The spring drive of a truck-mounted circuit breaker needs a seat on the truck's floor, a 4 mm steel sheet between side walls 738 mm apart. Take x from the truck's centre line, y from the middle of the seat and z from the floor.

- The drive's two feet are 80 mm deep in y and stand at z 30. M8 screws hold them at x −46 and x 84, each at y ±20. The floor closes the underside, so nobody can hold a nut later.
- Two springs push down on anchor plates welded to the seat within y ±28: 2990 N at x −106 and 4780 N at x 144. The same forces come back up through the feet.

It is welded in and painted with the truck, for indoor use. We need 400 a year.

The springs press down 60 mm outside the feet that pull up, so this is a beam in bending. A steel channel in S235, 80 x 30 x 6 mm, laid with its web on top, gives the feet their full 80 mm depth and the 30 mm height in one section, ordered to that size. It only needs sawing to 738 mm, so that it meets both side walls, and drilling.

The worst moment is 4780 × 60 = 287 N m at the right-hand screws. With both 9 mm holes taken out of the web, the section modulus is about 2,500 mm³, which gives 114 MPa. That is half the yield strength, without counting the floor's help.

The web leaves 24 mm of height beneath it, enough for nuts fixed there before the beam goes onto the floor. S235 also welds readily to the floor and the anchor plates.

The model, in CadQuery:

```python
"""Floor beam."""

import cadquery as cq

CLEAR = {3: 3.4, 4: 4.5, 5: 5.5, 6: 6.6, 8: 9, 10: 11, 12: 13.5, 16: 17.5}
SIDE_X = 372
SIDE_T = 3
INSIDE_X = SIDE_X - SIDE_T
BEAM_Y, BEAM_W, BEAM_H, BEAM_T = 180, 80, 30, 6
PLATE_T = 6
LEFT_PLATE_X = -72
RIGHT_PLATE_X = 104
RIGHT_OUT = RIGHT_PLATE_X + PLATE_T
FOOT_BOLT = 26
FOOT_BOLTS = (160, 200)
FOOT_HOLES = [(x, y) for x in (LEFT_PLATE_X + FOOT_BOLT, RIGHT_OUT - FOOT_BOLT) for y in FOOT_BOLTS]


def channel(w, h, t):
    return [(-w / 2, 0), (-w / 2, h), (w / 2, h), (w / 2, 0), (w / 2 - t, 0), (w / 2 - t, h - t), (t - w / 2, h - t), (t - w / 2, 0)]


result = (
    cq.Workplane("YZ")
    .polyline(channel(BEAM_W, BEAM_H, BEAM_T))
    .close()
    .extrude(INSIDE_X, both=True)
    .faces(">Z")
    .workplane(origin=(0, 0, 0))
    .pushPoints([(x, y - BEAM_Y) for x, y in FOOT_HOLES])
    .hole(CLEAR[8])
)
```
